- Removable side cover of an air-cooled chiller; four close the cabinet. The operator takes it off every month, without tools, to brush the condenser.
- Opening: 464.5 wide, 1172 high from the sill's ledge, 17 deep. The cover lies flush with the frame.
- Sill: two upright pins, 4 mm thick and 8 high, 300 apart about the middle, 8 behind the skin.
- Two bought snap-in latches, body 25.8 × 45.8, 276 apart, centred 1135 above the ledge. Their bolts, 12 wide, run 8.5 to 12 behind the skin, up into the roof's ledge.
- Condenser fins stand 29 behind the skin, from 631 to 1139 above the ledge. Fans draw 1450 m³/h through each cover.
- Below the fins lies a machine bay with a warm compressor, which needs some air.
- Indoors, dusty.
- 2,400 a year.

One person must lift this cover off by hand, and the condenser breathes through it. It is 1 mm DC01 sheet, laser-cut, folded and powder-coated, and weighs about 3.6 kg.

- **Tray.** The face is 462.5 × 1169 mm, which leaves 1 mm at each side and 3 mm at the top. Four 16 mm rims stiffen the thin sheet and stay 1 mm clear of the frame behind.
- **Lower edge.** Two 6 mm holes drop over the 4 mm pins. The 1 mm of play all round lets the panel tilt outward before it is lifted off.
- **Upper edge.** Two cut-outs of 26 × 46 mm take the latches. Notches 14 mm wide in the top rim let their bolts through.
- **Grille.** 240 square holes of 20 mm lie in front of the fins. They open 0.096 m², so 0.40 m³/s passes at 4.2 m/s.
- **Slots.** A herringbone of 173 slots, 30 × 6 mm, airs the machine bay.

CAD program (FreeCAD, mm):

```python
"""Side panel. The origin is the middle of its face, with y up and z outward.

SIDE_TOP and the heights ending in _Z count from the floor, which lies 105 below the sill's ledge.
"""

import FreeCAD as App
import Part
from FreeCAD import Vector

EY = Vector(0, 1, 0)
EZ = Vector(0, 0, 1)
BOTH = (1, -1)
PANEL_T = 1
OPEN_Y = 475
SILL_Z = 105
CENTRE_FACE = 21
SEAM = 1
PIN_HOLE = 6
PIN_IN = 8
PIN_APART = 300
SIDE_W, SIDE_TOP, SIDE_RIM = OPEN_Y - CENTRE_FACE / 2 - 2 * SEAM, 1274, 16
GRILLE_HOLE, GRILLE_PITCH, GRILLE_COUNT, GRILLE_Z = 20, (27.7, 25.6), (15, 16), 999
SLOT, SLOT_ANGLE, SLOT_PITCH, SLOT_COUNT, SLOT_Z = (30, 6), 42, (53, 47.6), (8, 12), 434.5
LATCH_APART = 276
LATCH_Z = 1240
LATCH_CUT = (26, 46)
BOLT_W = 12
BOLT_IN = (8.5, 12)


def rounded(width, length, bottom, top, radius):
    """A block along y, centred on the z axis, with its two long top edges rounded."""
    block = Part.makeBox(width, length, top - bottom, Vector(-width / 2, -length / 2, bottom))
    edges = [e for e in block.Edges if e.CenterOfMass.z > top - radius and abs(e.CenterOfMass.x) > radius]
    return block.makeFillet(radius, edges)


def channel(width, length, depth, t):
    """A U along y whose back lies at 0 and whose legs hang down."""
    return rounded(width, length, -depth, 0, 2 * t).cut(rounded(width - 2 * t, length, -depth, -t, t))


def tray(width, height, depth, t):
    """A sheet with its face at z = 0 and four rims folded toward -z."""
    sides = channel(width, height - 4 * t, depth, t)
    ends = channel(height, width - 4 * t, depth, t).rotated(Vector(), EZ, 90)
    return sides.fuse(ends).removeSplitter()


def grid(y, pitch, count):
    """The points of a grid centred on (0, y)."""
    return [
        Vector((i - (count[0] - 1) / 2) * pitch[0], y + (j - (count[1] - 1) / 2) * pitch[1], 0)
        for i in range(count[0])
        for j in range(count[1])
    ]


def window(width, height):
    """A rectangular cutter through the sheet."""
    return Part.makeBox(width, height, PANEL_T, Vector(-width / 2, -height / 2, -PANEL_T))


def slot(length, width):
    """A round-ended cutter through the sheet, along x."""
    r, z = width / 2, -PANEL_T
    c = length / 2 - r
    outline = [
        Part.LineSegment(Vector(-c, -r, z), Vector(c, -r, z)),
        Part.Arc(Vector(c, -r, z), Vector(c + r, 0, z), Vector(c, r, z)),
        Part.LineSegment(Vector(c, r, z), Vector(-c, r, z)),
        Part.Arc(Vector(-c, r, z), Vector(-c - r, 0, z), Vector(-c, -r, z)),
    ]
    return Part.Face(Part.Wire([curve.toShape() for curve in outline])).extrude(EZ * PANEL_T)


height, middle = SIDE_TOP - SILL_Z, (SIDE_TOP + SILL_Z) / 2
panel = tray(SIDE_W, height, SIDE_RIM, PANEL_T)

cuts = []
for side in BOTH:
    cuts.append(Part.makeCylinder(PIN_HOLE / 2, PANEL_T, Vector(side * PIN_APART / 2, -height / 2, -PIN_IN), EY))
for side in BOTH:  # notches for the bolts
    corner = Vector(side * LATCH_APART / 2 - (BOLT_W + 2) / 2, height / 2 - 2 * PANEL_T, -SIDE_RIM)
    cuts.append(Part.makeBox(BOLT_W + 2, 4 * PANEL_T, SIDE_RIM - BOLT_IN[0] + 1, corner))

hole = window(GRILLE_HOLE, GRILLE_HOLE)
cuts += [hole.translated(p) for p in grid(GRILLE_Z - middle, GRILLE_PITCH, GRILLE_COUNT)]
for fewer, angle in ((0, -SLOT_ANGLE), (1, SLOT_ANGLE)):
    hole = slot(*SLOT).rotated(Vector(), EZ, angle)
    count = (SLOT_COUNT[0] - fewer, SLOT_COUNT[1] - fewer)
    cuts += [hole.translated(p) for p in grid(SLOT_Z - middle, SLOT_PITCH, count)]
hole = window(*LATCH_CUT)
cuts += [hole.translated(p) for p in grid(LATCH_Z - middle, (LATCH_APART, 0), (2, 1))]

result = panel.cut(cuts)
Part.show(result)
```
